Closing the electronics bay of a small quadcopter from below, this part also carries the video transmitter and the USB socket. From a datum at the bay's centre, in the plane where the part meets the guard, with x toward the tail, three posts take 2 mm screws at (0, ±24.4) and (27.8, 0) mm; the transmitter, a 27 mm board drawing 5 W, sits at (-3, 0), turned 45°, with M2 holes on a 20 mm square and a hot can 2.2 mm deep facing down; the USB socket's 8.94 × 3.16 mm shell stands upright at (22.6, 0), its board 5.5 mm above the mouth with screws at (17.4, ±4.2), and the mouth must be flush outside. The guard's flat underside, which the part covers, runs from x = -20 to 31 and out to y = ±27.5 mm. Four air ducts of 26.5 mm radius at (±31, ±34) must stay clear, the floor is 6.5 mm below the datum, and we need 5,000 a year.

This is a thin plate with six bosses at set heights, which suits injection moulding. Glass-filled PA6 keeps 1.4 mm stiff and stands the transmitter's warmth.

The outline follows the four ducts, 0.2 mm outside their radius. The transmitter's bosses are 3 mm high, so its can hangs 0.8 mm above the plate, over five slots of 15 × 1.8 mm. They open about 130 mm² to the air right under the heat.

The USB bosses end 5.5 mm above the outer face, which brings the socket's mouth flush. Its opening has 0.2 mm of play all round. All bosses are 4.2 mm across with 1.7 mm pilots for thread-forming screws, so no inserts are needed. The three holes for the posts are countersunk from outside, and the plate's outer face stays 5.1 mm above the floor.

The part in FreeCAD (millimetres):

```python
"""Belly cover."""

import math
import FreeCAD as App
import Part
from FreeCAD import Vector

ROTOR_X, ROTOR_Y = 31, 34
ROTORS = [("front left", -1, -1, -1, 197), ("front right", -1, 1, 1, 150), ("rear right", 1, 1, -1, 20), ("rear left", 1, -1, 1, 345)]
AXES = [(sx * ROTOR_X, sy * ROTOR_Y) for _, sx, sy, _, _ in ROTORS]
THROAT_R = 26.5
PYLON_R, PYLON_FLANK = 4, 50
BOSS_D = 4.2
PILOT_D = 1.7
SIDE_POSTS = [(0, -24.4), (0, 24.4)]
REAR_POST = (27.8, 0)
CLEAR_D = 2.2
SINK_D = 4
COVER_T, COVER_FRONT, COVER_REAR, COVER_SIDE = 1.4, -19.8, 31, 27.5
COVER_SLOTS, COVER_SLOT = 5, (15, 1.8, 3.4)  # length, width, pitch
VTX_X, VTX_HOLES, VTX_BOSS_H, COVER_PILOT = -3, 20, 3, 4.5  # 20 x 20 M2 stack pattern
USB_X = 22.6
USB_SCREWS = [(17.4, -4.2), (17.4, 4.2)]
USB_SHELL = (8.94, 3.16)
USB_H = 5.5
USB_PLAY = 0.4
BOARD_TURN = 45

Z = Vector(0, 0, 1)


def pylon_plan(tip):
    """A blunt wedge toward each side."""
    a, r = math.radians(PYLON_FLANK), PYLON_R
    x, y = r * math.cos(a), tip - PYLON_R + r * math.sin(a)
    wide = (23, y - (23 - x) / math.tan(a))
    edges = []
    for s in (1, -1):
        edges.append(Part.Arc(Vector(-x * s, y * s, 0), Vector(0, tip * s, 0), Vector(x * s, y * s, 0)).toShape())
        edges += Part.makePolygon([
            Vector(x * s, y * s, 0),
            Vector(wide[0] * s, wide[1] * s, 0),
            Vector(wide[0] * s, -wide[1] * s, 0),
            Vector(x * s, -y * s, 0),
        ]).Edges
    return Part.Face(Part.Wire(edges))


def star_plate(front, rear, side, thickness):
    """What lies between the four ducts, with rounded ends at the pylons."""
    plate = pylon_plan(side).extrude(Vector(0, 0, thickness))
    plate = plate.fuse(Part.makeBox(rear - front, 22, thickness, Vector(front, -11, 0)))
    plate = plate.cut(Part.makeBox(30, 60, thickness + 2, Vector(front - 30, -30, -1)))
    for x, y in AXES:
        plate = plate.cut(Part.makeCylinder(THROAT_R + 0.2, thickness + 2, Vector(x, y, -1)))
    return plate.removeSplitter()


def slot(length, width, height):
    """A slot along x, centred on the origin."""
    r = width / 2
    c = length / 2 - r
    wire = Part.Wire([
        Part.LineSegment(Vector(-c, -r, 0), Vector(c, -r, 0)).toShape(),
        Part.Arc(Vector(c, -r, 0), Vector(c + r, 0, 0), Vector(c, r, 0)).toShape(),
        Part.LineSegment(Vector(c, r, 0), Vector(-c, r, 0)).toShape(),
        Part.Arc(Vector(-c, r, 0), Vector(-c - r, 0, 0), Vector(-c, -r, 0)).toShape(),
    ])
    return Part.Face(wire).extrude(Vector(0, 0, height))


def stack_holes(spacing):
    """A square pattern turned 45 degrees."""
    r = spacing / math.sqrt(2)
    return [(r, 0), (0, r), (-r, 0), (0, -r)]


def cover_bosses():
    """x, y and top of the bosses for the transmitter and the USB socket."""
    return [(VTX_X + x, y, COVER_T + VTX_BOSS_H) for x, y in stack_holes(VTX_HOLES)] + [(x, y, USB_H) for x, y in USB_SCREWS]


def make_belly_cover():
    """Closes the bay and carries the transmitter and the USB socket; z = 0 is its outer face."""
    cover = star_plate(COVER_FRONT, COVER_REAR, COVER_SIDE, COVER_T)
    corners = [
        e for e in cover.Edges
        if abs(e.CenterOfMass.z - COVER_T / 2) < 0.01
        and min(abs(e.CenterOfMass.x - COVER_FRONT), abs(e.CenterOfMass.x - COVER_REAR)) < 0.01
    ]
    cover = cover.makeFillet(1.5, corners)
    cover = cover.makeChamfer(0.4, [e for e in cover.Edges if abs(e.CenterOfMass.z) < 0.01])

    board = App.Placement(Vector(VTX_X, 0, 0), App.Rotation(Z, BOARD_TURN))
    length, width, pitch = COVER_SLOT
    for i in range(COVER_SLOTS):
        vent = slot(length, width, COVER_T).translated(Vector(0, (i - (COVER_SLOTS - 1) / 2) * pitch, 0))
        cover = cover.cut(vent.transformed(board.toMatrix()))
    usb = slot(USB_SHELL[0] + USB_PLAY, USB_SHELL[1] + USB_PLAY, COVER_T)
    cover = cover.cut(usb.rotated(Vector(0, 0, 0), Z, 90).translated(Vector(USB_X, 0, 0)))

    for x, y, top in cover_bosses():
        cover = cover.fuse(Part.makeCone(BOSS_D / 2, BOSS_D / 2 - 0.06, top - COVER_T, Vector(x, y, COVER_T)))
        cover = cover.cut(Part.makeCone(PILOT_D / 2 - 0.05, PILOT_D / 2, COVER_PILOT, Vector(x, y, top - COVER_PILOT)))

    for x, y in (*SIDE_POSTS, REAR_POST):
        cover = cover.cut(Part.makeCylinder(CLEAR_D / 2, COVER_T, Vector(x, y, 0)))
        cover = cover.cut(Part.makeCone(SINK_D / 2, CLEAR_D / 2, (SINK_D - CLEAR_D) / 2, Vector(x, y, 0)))
    return cover.removeSplitter()


result = make_belly_cover()
Part.show(result)
```
